- Purpose: braces an upright lug against the thin side plate of a crane's head.
- Datum: the mast's axis, x forward, y toward the side plate.
- Side plate: 12 mm thick, inner face at y = 210.
- Lug: from x = 120 to 145, standing 55 mm out from the side plate. This part lies level on its top.
- Mast: 355.6 mm across. It must not be touched in service, when the head may be set up to 6 mm forward or back.
- At erection the head passes, shifted 40 mm forward, over a mast cap 400 mm across.
- A roller cage lies 12 mm below this part.
- Load: the lug is pulled forward by 24.5 kN, 32 mm from the side plate.
- Needed: 400 a year, indoors.

The lug's pull puts 784 N m into a 12 mm plate, which would otherwise bend sharply beside the lug. The rib spreads that moment along 240 mm of side plate, from x = 40 to 280.

It is widest, at 55 mm, where it meets the lug, with 10 mm of land either side for the weld. From there it tapers to 12 mm at both ends. The rear taper is essential: a square corner at x = 40 would stand 160 mm from the axis, inside the mast's 178 mm radius. The tapered edge passes the mast with about 12 mm to spare, or 9 mm with the head set fully back, and the cap with about 10 mm during erection.

I laser-cut it from 12 mm S355, the thickness of the side plate it is welded to. The blunt 12 mm ends give the fillets something to run round.

The part in build123d (millimetres):

```python
"""Lug rib: x runs forward from the mast's axis, but y from the side plate's inner face toward the mast."""

from build123d import *

CAGE_REAR = 160
LUG_T, LUG_W, LUG_X = 25, 55, CAGE_REAR - 15
RIB_T = 12
RIB_REAR = 40
RIB_FRONT = 280
RIB_TOE = 12
RIB_LAND = 10

with BuildPart() as part:
    with BuildSketch():
        Polygon((RIB_REAR, 0), (RIB_FRONT, 0), (RIB_FRONT, RIB_TOE), (LUG_X + RIB_LAND, LUG_W),
                (LUG_X - LUG_T - RIB_LAND, LUG_W), (RIB_REAR, RIB_TOE), align=None)
    extrude(amount=RIB_T)

result = part.part
```
